A tiny gearbox between a motor and a lead screw needs an end support on each side, so 40,000 a year. From the common axis of motor and screw, two steel arbors with 1.46 mm pivots run at (-4.12, ±2.28), and two posts with ends of about 2.5 mm stand at (5.2, ±2.2). At one end the motor brings a 3.97 mm boss, 0.9 mm high, and M1.6 threads at (1.45, 3.99) and (-1.45, -3.99). At the other, a sintered bush of 4.02 mm outside diameter must sit firmly on the axis. The case leaves a seat 16.7 mm round with flats 12.16 mm apart. The arbors turn at up to 5,700 rpm in grease, with tooth forces of up to 20 N. When the gearbox closes, the second support must find both arbor tips blind.

One plate can serve both ends, because the axis hole suits either neighbour: at 4.0 mm it locates the motor's 3.97 mm boss and grips the 4.02 mm bush. That doubles the run of a single stamping tool.

C260 brass stamps cleanly and is a fair bearing for steel pivots at 20 N. The pivot holes are 1.5 mm and, like the other seats, are sized together in one jig, since they set the gears' centre distances. On one face they are countersunk to 1.9 mm. That face looks inward on the closing plate and gathers the arbor tips.

The thickness is 1.2 mm, so the 0.9 mm boss stays within it. The outline is a 16.6 mm circle with flats 12 mm apart and R1 corners, which keeps the plate from turning in its seat. Post holes are 2.5 mm, and 1.8 mm holes pass the motor screws.

The part in build123d (millimetres):

```python
"""Gearbox plate."""

from math import cos, radians, sin, sqrt
from build123d import *

BUSH_D = 4
MOTOR_FLATS = 12
MOTOR_HOLE_R = 4.25
MOTOR_HOLE_ANGLE = 70
MODULE = 0.3
PINION_SHIFT, WHEEL_SHIFT = 0.4, -0.2
MOTOR_TEETH = 10
PINION_TEETH = 9
WHEEL_TEETH = 21
ARBOR_RADIUS = MODULE * ((MOTOR_TEETH + WHEEL_TEETH) / 2 + PINION_SHIFT + WHEEL_SHIFT)  # of the first stage and of the last
ARBOR_CENTRES = MODULE * ((PINION_TEETH + WHEEL_TEETH) / 2 + PINION_SHIFT + WHEEL_SHIFT)
ARBOR_X = -sqrt(ARBOR_RADIUS**2 - (ARBOR_CENTRES / 2) ** 2)
FIRST_AT, SECOND_AT = (ARBOR_X, ARBOR_CENTRES / 2), (ARBOR_X, -ARBOR_CENTRES / 2)  # on the gearbox plate, whose y points down in the product
MOTOR_HOLES = [(s * MOTOR_HOLE_R * cos(radians(MOTOR_HOLE_ANGLE)), s * MOTOR_HOLE_R * sin(radians(MOTOR_HOLE_ANGLE))) for s in (1, -1)]
POST_X, POST_RISE = 5.2, 2.2
POSTS = [(POST_X, POST_RISE), (POST_X, -POST_RISE)]
GEAR_PLATE_D, GEAR_PLATE_T, GEAR_PLATE_R = 16.6, 1.2, 1
ARBOR_HOLE, ARBOR_SINK, POST_HOLE, SMALL_SCREW_HOLE = 1.5, 1.9, 2.5, 1.8

with BuildPart() as plate:
    with BuildSketch() as outline:
        Circle(GEAR_PLATE_D / 2)
        Rectangle(2 * GEAR_PLATE_D, MOTOR_FLATS, mode=Mode.INTERSECT)
        fillet([v for v in outline.vertices() if abs(v.Y) > 1], GEAR_PLATE_R)
    extrude(amount=GEAR_PLATE_T)
    Hole(BUSH_D / 2)
    with Locations(*[Location(at, (180, 0, 0)) for at in (FIRST_AT, SECOND_AT)]):
        CounterSinkHole(ARBOR_HOLE / 2, ARBOR_SINK / 2, counter_sink_angle=90)
    with Locations(*POSTS):
        Hole(POST_HOLE / 2)
    with Locations(*MOTOR_HOLES):
        Hole(SMALL_SCREW_HOLE / 2)

result = plate.part
```
